Pilots of a small camera drone swap packs every few minutes, by hand and without tools. This holder keeps the pack on the deck.
- Packs: 32 g, about 60 long, 17.5 wide, 11.5 to 13 thick, slid in sideways.
- Deck: flat, 2 mm thick, with a 14 mm square window (corners of 2 mm radius). Take its centre as the datum. A small three-cornered window lies 12 to 15.4 mm to either side of it.
- Two M2 screws go down into the deck 18.0 mm to either side of the datum.
- Free room: 16 mm ahead of the datum, 15 mm behind it, and 29 mm above the deck. Two battery leads rise through the deck 20 to 26 mm to the right, 6 mm or more behind the datum.
- A 2 m/s bump makes the pack push with 16 N. Fore and aft, that push must not fall on the screws.
- Indoor use; 5,000 a year.

Packs vary by 1.5 mm in thickness, so the holder has to stretch: a sleeve moulded in TPU, with walls 1.4 and a roof 2 thick. The bay is 17.7 x 12.5 mm. Two ramped ribs under the roof take 1.5 mm off the height, so even an 11.5 mm pack is gripped. At an estimated 8 N/mm the grip is 4 N on the thinnest pack and 16 N on the thickest.

Windows in the walls and roof save material and make the sleeve softer. The open ends are chamfered to lead the pack in.

A square key, 13.9 mm outside and 1.5 deep, enters the deck's window and takes the 16 N at under 2 MPa. Two wings reach out to the screws, whose heads sink into pockets over 0.9 mm of floor. Shallow grooves on the wings add grip under the pack.

Sideways only friction holds the pack, so a hard side bump can shift it.

CAD program (CadQuery, mm):

```python
"""Battery cage. A TPU sleeve that stretches round the pack. Stands on the deck (z = 0), about the datum; -y is ahead, +x is left. PLATE_WINDOWS, the deck's, are measured from a point 3.2 ahead of the datum."""

import math
import cadquery as cq

STACK_PITCH = 25.5  # standard whoop pattern, M2, turned 45 degrees
STACK_R = STACK_PITCH / math.sqrt(2)
BOARD_Y = 3.2
M2_CLOSE = 2.2
M2_HEAD = 3.6
SPIGOT_PLAY = 0.1
LEAD_IN = 0.3
PLATE_WINDOWS = [[(30.2, 22.4, 0.8), (16.2, 12.4, 1.2), (19.8, 7.3, 2), (27.6, 4, 1)],
                 [(30.2, -22.4, 0.8), (27.3, -2.2, 1), (20.3, -0.6, 2), (12.4, -9.4, 1.5)],
                 [(18, -19.2, 0.8), (20.5, -39, 0.8), (28.4, -26.7, 1)],
                 [(3, 22.4, 0.8), (3, 16.4, 0.8), (13, 16.4, 0.8)],
                 [(3, -9.6, 0.8), (3, -15.4, 0.8), (12, -13, 0.8)],
                 [(12, BOARD_Y - 5.5, 0.8), (15.5, BOARD_Y, 0.8), (12, BOARD_Y + 5.5, 0.8)]]
CENTRE_WINDOW, CENTRE_ROUND = 14, 2  # under the cage, which keys into it
BAY_W, BAY_H, CAGE_L, CAGE_WALL, CAGE_FLOOR, CAGE_ROOF = 17.7, 12.5, 16.6, 1.4, 2.2, 2  # the bay takes a 2S 530 mAh pack
CAGE_WINDOW, ROOF_WINDOW, CAGE_SEAT, CAGE_KEY_H, CAGE_KEY_W = 9.6, 10.2, 0.9, 1.5, 1.6  # the key under the floor
WING = [(CAGE_L / 2 - 1, 9.7), (15.3, 9.7), (20, 3.9), (25.4, 2.7)]
WING_POCKET = [(11.6, -8, 0.8), (22, 0, 1.9), (11.6, 8, 0.8)]
GRIP_H, GRIP_W, GRIP_CREST = 1.5, 1.6, 5  # soft ramped ribs under the roof: packs 11.5 to 13 high stretch the sleeve, at 8 N a millimetre
TREAD_PITCH, TREAD_W, TREAD_DEPTH = 1.8, 0.5, 0.2


def outline(corners):
    """A pending wire from corners (x, y, radius)."""
    points = [cq.Vector(x, y, 0) for x, y, _ in corners]
    face = cq.Face.makeFromWires(cq.Wire.makePolygon(points, close=True))
    for point, (_, _, radius) in zip(points, corners):
        if radius:
            corner = min(face.Vertices(), key=lambda v: (v.Center() - point).Length)
            face = face.fillet2D(radius, [corner])
    return cq.Workplane("XY").add(face.outerWire()).toPending()


def cage_bay():
    """The opening for the pack, with the groove along its floor."""
    groove = cq.Workplane("XY").box(CAGE_L, 0.5, 1.2)
    return (
        cq.Workplane("XY")
        .box(CAGE_L, BAY_W, BAY_H, centered=(True, True, False))
        .edges("|X and >Z").fillet(1.2)
        .union(groove)
        .translate((0, 0, CAGE_FLOOR))
    )


def cage_window():
    return (
        cq.Workplane("XY")
        .box(CAGE_WINDOW, 2 * BAY_W, CAGE_WINDOW)
        .edges("|Y").fillet(0.6)
        .translate((0, 0, CAGE_FLOOR + 1 + CAGE_WINDOW / 2))
    )


roof = CAGE_FLOOR + BAY_H
height = roof + CAGE_ROOF

# tread that grips the pack
grooves = (
    cq.Workplane("XY", origin=(STACK_R, 0, CAGE_FLOOR))
    .rarray(TREAD_PITCH, 1, 15, 1)
    .rect(TREAD_W, 30)
    .extrude(-TREAD_DEPTH)
)
tread = (
    grooves.rotate((STACK_R, 0, 0), (STACK_R, 0, 1), 45)
    .union(grooves.rotate((STACK_R, 0, 0), (STACK_R, 0, 1), -45))
    .cut(cq.Workplane("XY").box(CAGE_L + 0.6, 40, 2 * height))
    .cut(outline(WING_POCKET).offset2D(TREAD_W).extrude(height))
)

wing = (
    cq.Workplane("XY")
    .polyline([(x, -y) for x, y in WING] + WING[::-1])
    .close()
    .extrude(CAGE_FLOOR)
    .cut(tread)
    .cut(outline(WING_POCKET).extrude(CAGE_FLOOR).translate((0, 0, CAGE_SEAT)))
    .cut(outline([(x, y - BOARD_Y, r) for x, y, r in PLATE_WINDOWS[-1]]).extrude(CAGE_FLOOR))
    .copyWorkplane(cq.Workplane("XY", origin=(0, 0, CAGE_FLOOR)))
    .pushPoints([(STACK_R, 0)])
    .cboreHole(M2_CLOSE, M2_HEAD + 0.6, CAGE_FLOOR - CAGE_SEAT)
)

cage = (
    cq.Workplane("XY")
    .box(CAGE_L, BAY_W + 2 * CAGE_WALL, height, centered=(True, True, False))
    .edges("|X and >Z").fillet(3)
    .cut(cage_bay())
    .edges("<X or >X")
    .filter(lambda e: e.Center().z > CAGE_FLOOR + 1)
    .chamfer(LEAD_IN)
    .cut(cage_window())
)
roof_window = (
    cq.Workplane("XY", origin=(0, 0, height))
    .rect(ROOF_WINDOW, ROOF_WINDOW)
    .extrude(-CAGE_ROOF - 1)
    .edges("|Z").fillet(0.6)
)
cage = cage.cut(roof_window)

grip = (
    cq.Workplane("XZ", origin=(0, -ROOF_WINDOW / 2, 0))
    .polyline([
        (GRIP_CREST / 2, roof - GRIP_H),
        (CAGE_L / 2 - 2 * LEAD_IN, roof),
        (-CAGE_L / 2 + 2 * LEAD_IN, roof),
        (-GRIP_CREST / 2, roof - GRIP_H),
    ])
    .close()
    .extrude(GRIP_W)
)
cage = cage.union(grip).union(grip.mirror("XZ"))

# the key takes the pack's push in a crash
key_size = CENTRE_WINDOW - SPIGOT_PLAY
key_core = (
    cq.Workplane("XY")
    .rect(key_size - 2 * CAGE_KEY_W, key_size - 2 * CAGE_KEY_W)
    .extrude(-CAGE_KEY_H)
    .edges("|Z").fillet(CENTRE_ROUND - CAGE_KEY_W)
)
key = (
    cq.Workplane("XY")
    .rect(key_size, key_size)
    .extrude(-CAGE_KEY_H)
    .edges("|Z").fillet(CENTRE_ROUND)
    .faces("<Z").chamfer(LEAD_IN)
    .cut(key_core)
)

result = (
    cage.union(key)
    .union(wing)
    .union(wing.rotate((0, 0, 0), (0, 0, 1), 180))
)
```
